Two arms a year carry a flywheel unit that tilts fore and aft. Each stands on a pivot at one side, with the unit above it, and one design should serve both.

Datum is the pivot axis, z up. A pivot pin with an 8 mm spigot and a 14.5 mm shoulder is fixed to the arm. At z 63 a plate lies across both arms; its M4 countersunk screws come down at 8 mm to each side of the centre line. There are 13 mm between the unit's parts inside and a fixed post outside, of which 5 mm next to the post must stay free.

One arm also carries a gear sector on M5 screws at z 16 and 26. A fixed pin with a rubber sleeve, 11 mm in diameter, stands 25 mm below the pivot and must end the tilt at about 22 degrees each way.

The unit weighs 5 kg, and a fall multiplies that by 11. If the servo runs into the stop, it pushes with 30 N m.

The room allows 8 mm, so the arm is 8 mm 6061 plate, laser-cut, with its top milled square so that the cross plate sits true. Two M4 threads, 12 mm deep, enter that edge.

The stop goes into the arm itself. Below the pivot it widens to a fan of 37 mm radius with a curved slot, 12.5 mm wide, at 25 mm. The slot's length lets the sleeve touch at 22 degrees. Driven into the stop, the pin pushes with 30 / 0.025 = 1,200 N. At least 5 mm of metal surrounds the slot, so its end sees about 1,200 / (2 x 5 x 8) = 15 MPa in shear.

The body is 28 mm wide. The pivot's 8 mm hole is reamed after cutting, as a laser leaves it too rough and tapered for the spigot. It has a lead-in on both faces, so the pin can enter from either side. Five M5 holes run up the middle at 10 mm pitch; the sector uses the lowest two.

The model, in CadQuery:

```python
"""Cradle arm, drawn flat: the pivot axis is the z axis, the brief's height z runs along y, and the thickness lies from z 0 to 8."""

import math
import cadquery as cq

PITCH = {2: 0.4, 2.5: 0.45, 3: 0.5, 4: 0.7, 5: 0.8, 6: 1}
LEAD = 0.5                                  # lead-in chamfer
STOP_R, STOP_SLOT_W, STOP_SLOT_ARC = 25, 12.5, 41
ARM_W = 28
ARM_T = 8
ARM_TOP = 63
ARM_BOLT_X = 8
ARM_HOLE_Z, ARM_HOLE_PITCH, ARM_HOLES = 16, 10, 5
FAN_R, FAN_ANGLE = 37, 40
TRUNNION_SPIGOT = 8
SIDES = (-1, 1)


def polar(r, angle):
    return r * math.cos(math.radians(angle)), r * math.sin(math.radians(angle))


def tapped(d, depth, place):
    """A blind tapped hole down the y axis from the given place, drilled four pitches deeper."""
    core, floor = (d - PITCH[d]) / 2, depth + math.ceil(4 * PITCH[d])
    hole = [(0, 0), (d / 2, 0), (d / 2, -depth), (core, -depth), (core, -floor), (0, -floor - core / math.tan(math.radians(59)))]
    return cq.Workplane("XY", origin=place).polyline(hole).close().revolve(360, (0, 0, 0), (0, 1, 0))


def make_cradle_arm():
    """Its top is milled square to its faces; the two countersunk screws centre it on the cradle plate."""
    left, right = polar(FAN_R, -90 - FAN_ANGLE), polar(FAN_R, -90 + FAN_ANGLE)
    start, end = -90 - STOP_SLOT_ARC / 2, -90 + STOP_SLOT_ARC / 2
    inner, outer = STOP_R - STOP_SLOT_W / 2, STOP_R + STOP_SLOT_W / 2

    arm = (
        cq.Workplane("XY")
        .polyline([left, (-ARM_W / 2, -ARM_T), (-ARM_W / 2, ARM_TOP), (ARM_W / 2, ARM_TOP), (ARM_W / 2, -ARM_T), right])
        .threePointArc((0, -FAN_R), left)
        .close()
        .extrude(ARM_T)
    )
    slot = (
        cq.Workplane("XY")
        .moveTo(*polar(inner, start))
        .threePointArc((0, -inner), polar(inner, end))
        .tangentArcPoint(polar(outer, end), relative=False)
        .threePointArc((0, -outer), polar(outer, start))
        .tangentArcPoint(polar(inner, start), relative=False)
        .close()
        .extrude(ARM_T)
    )
    arm = (
        arm.cut(slot)
        .faces(">Z").workplane(origin=(0, 0, 0))
        .hole(TRUNNION_SPIGOT)
        .edges(cq.selectors.RadiusNthSelector(0)).chamfer(LEAD)
        .pushPoints([(0, ARM_HOLE_Z + k * ARM_HOLE_PITCH) for k in range(ARM_HOLES)])
        .hole(5)
    )
    for s in SIDES:
        arm = arm.cut(tapped(4, 12, (s * ARM_BOLT_X, ARM_TOP, ARM_T / 2)))
    return arm


result = make_cradle_arm()
```
